This side member carries one end of every roller in a 2337 mm conveyor bed. Measure from mid-length, the inner face and the underside.

- 22 axle places, 101.88 mm apart from -1023.5 to 1116.0 mm, axes 66.5 mm up, skewed 4.23 degrees. 21 take loose 17.46 mm hexagon axles that must not turn. The one at -819.7 mm takes a 25 mm round end that must slide.
- A side guide bolts on top, seven M10 places at 0 (spare), ±228.6, ±685.8 and ±1092.2 mm. Its foot must start 0 to 8 mm above the rollers' tops, which are 98 mm up.
- Supports and braces bolt beneath, M10 at ±510.4, ±567.6, ±1020.8 and ±1087.4 mm.
- Cross members to the other rail are welded beneath, 76 mm wide at -685.8, -203.2, 330.2 and 939.8 mm and 51 mm wide at -1136.7 mm. Plates 5.7 mm thick are welded into the section at ±1054.1, -649.7, -167.1, 366.3 and 975.9 mm to hold it against twist, and slotted coupling plates close its ends.
- All bolts are 22.2 mm outward.
- Load: 9.5 kN spread between supports at ±1054 mm, plus 5.5 kN outward on the guide.
- Hung up for coating. Dry hall. 200 a year.

Bolts above and below, with axles between, suit a channel with its toes outward. I laser cut it from 5.7 mm S235, fold it and drill it, then powder coat it after welding. It is 101.6 mm deep, which puts the guide's foot 3.4 mm above the rollers, and its flanges are 38.1 mm wide.

The bending moment is 9.5 kN × 2.108 m / 8 = 2.5 kN m. At mid-length a guide hole and an axle hole fall together and leave about 18,200 mm³, so the stress is 137 MPa against a yield of 235. The guide's push is 2.35 N/mm at half its 44 mm height, which levers up to 3.0 N/mm on the upper flange. That flange bends sideways between welded plates 533 mm apart: 3.0 × 533² / 8 = 107 N m on 1,380 mm³, or 77 MPa more. Together that is 214 MPa, still below yield. In 4 mm sheet the two would be about 178 and 110 MPa, well past it.

The axle holes are hexagons 18.3 mm across flats, flats horizontal, so each axle rests on a flat and can't turn. They sit 0.4 mm high to bring the resting axle to 66.5 mm. The sliding end gets a round 26 mm hole. Two 16 mm holes near the ends take the coating hooks.

CAD program (FreeCAD, mm):

```python
"""Free rail."""

import math
import FreeCAD as App
import Part
from FreeCAD import Vector

IN = 25.4
RAIL_T = 5.7  # 4 gauge
GUARD_T = 3
CLEAR = {4: 4.5, 5: 5.5, 6: 6.6, 8: 9, 10: 11, 12: 13.5, 20: 22}
BED_L = 92 * IN
BETWEEN_RAILS = 49 * IN  # leaves a lane of 44 3/8 in between guide and chain guard
WEB_X = BETWEEN_RAILS / 2
FLANGE = 1.5 * IN
EDGE_X = WEB_X + FLANGE
BOLT_X = EDGE_X - 0.625 * IN
BED_Z = 31.75 * IN
FREE_RAIL_H = 4 * IN
CHAIN_RAIL_H = 130
AXLE_Z = BED_Z + (CHAIN_RAIL_H + GUARD_T) / 2
HANG_D, HANG_IN, HANG_Z = 16, 22, 44
GUIDE_BOLT_Y = [s * IN for s in (-43, -27, -9, 9, 27, 43)]
GUIDE_HOLE_Y = [*GUIDE_BOLT_Y, 0]
ROLLERS = 22
CENTRES = 4 * IN
SLANT = 3.625 * IN / BETWEEN_RAILS
SKEW = math.atan(SLANT)
ROLLER_Y = [(i - (ROLLERS - 1) / 2) * CENTRES / math.cos(SKEW) for i in range(ROLLERS)]
AXLE_AF = 11 / 16 * IN
AXLE_HOLE_AF = 18.3
BALL_BORE = 25
STUB_PLAY = 1
DRIVEN = 19  # index of the roller that the drive chain turns
SUPPORT_Y = BED_L / 2 - 4.5 * IN  # the feet stay within the bed's ends, and the couplings' bolts have room
PIVOT_SLOT_PITCH = 2.625 * IN
BRACE_L = 36 * IN
BRACE_ANGLE = 54
BRACE_PITCH = 1.5 * IN
BRACE_SPAN = BRACE_L - BRACE_PITCH
BRACE_TOP_Y = SUPPORT_Y - BRACE_SPAN * math.cos(math.radians(BRACE_ANGLE))
CLIP_PITCH = 2.25 * IN
UNDER_BOLT_Y = [end * y + side * pitch / 2 for end in (-1, 1) for y, pitch in ((SUPPORT_Y, PIVOT_SLOT_PITCH), (BRACE_TOP_Y, CLIP_PITCH)) for side in (-1, 1)]


def channel_section(depth, flange, t):
    """A formed channel: its back on the z axis, its toes toward +x."""
    def p(x, z):
        return Vector(x, 0, z)

    # the inner and outer bends share their centres, at x = bend and z = low or high
    bend = 2 * t
    low, high = bend, depth - bend
    outer = bend * math.sqrt(0.5)
    inner = t * math.sqrt(0.5)
    curves = [
        Part.LineSegment(p(flange, 0), p(bend, 0)),
        Part.Arc(p(bend, 0), p(bend - outer, low - outer), p(0, low)),
        Part.LineSegment(p(0, low), p(0, high)),
        Part.Arc(p(0, high), p(bend - outer, high + outer), p(bend, depth)),
        Part.LineSegment(p(bend, depth), p(flange, depth)),
        Part.LineSegment(p(flange, depth), p(flange, depth - t)),
        Part.LineSegment(p(flange, depth - t), p(bend, depth - t)),
        Part.Arc(p(bend, depth - t), p(bend - inner, high + inner), p(t, high)),
        Part.LineSegment(p(t, high), p(t, low)),
        Part.Arc(p(t, low), p(bend - inner, low - inner), p(bend, t)),
        Part.LineSegment(p(bend, t), p(flange, t)),
        Part.LineSegment(p(flange, t), p(flange, 0)),
    ]
    return Part.Face(Part.Wire([c.toShape() for c in curves]))


def hexagon(flats):
    r = flats / 2 / math.cos(math.pi / 6)
    points = [Vector(0, r * math.cos(i * math.pi / 3), r * math.sin(i * math.pi / 3)) for i in range(6)]
    return Part.Face(Part.makePolygon(points + [points[0]]))


def rail(depth, axle_z, top_holes):
    """A side channel: the web's inner face at x = 0, the underside at z = 0."""
    section = channel_section(depth, FLANGE, RAIL_T).translated(Vector(0, -BED_L / 2, 0))
    body = section.extrude(Vector(0, BED_L, 0))
    axle_hole = hexagon(AXLE_HOLE_AF).extrude(Vector(RAIL_T, 0, 0))
    holes = [axle_hole.translated(Vector(0, y + (WEB_X + RAIL_T / 2) * SLANT, axle_z + (AXLE_HOLE_AF - AXLE_AF) / 2)) for y in ROLLER_Y]
    for z, stations in ((0, UNDER_BOLT_Y), (depth - RAIL_T, top_holes)):
        holes += [Part.makeCylinder(CLEAR[10] / 2, RAIL_T, Vector(BOLT_X - WEB_X, y, z)) for y in stations]
    return body.cut(holes)


part = rail(FREE_RAIL_H, AXLE_Z - BED_Z, GUIDE_HOLE_Y)

# the frame hangs by these holes to be coated
holes = [Part.makeCylinder(HANG_D / 2, RAIL_T, Vector(0, end * (BED_L / 2 - HANG_IN), HANG_Z), Vector(1, 0, 0)) for end in (-1, 1)]

# for the drive axle
drive_y = (WEB_X + RAIL_T / 2) * SLANT - ROLLER_Y[DRIVEN]
drive_z = AXLE_Z - BED_Z + STUB_PLAY / 2
holes.append(Part.makeCylinder((BALL_BORE + STUB_PLAY) / 2, RAIL_T, Vector(0, drive_y, drive_z), Vector(1, 0, 0)))

result = part.cut(holes)
Part.show(result)
```
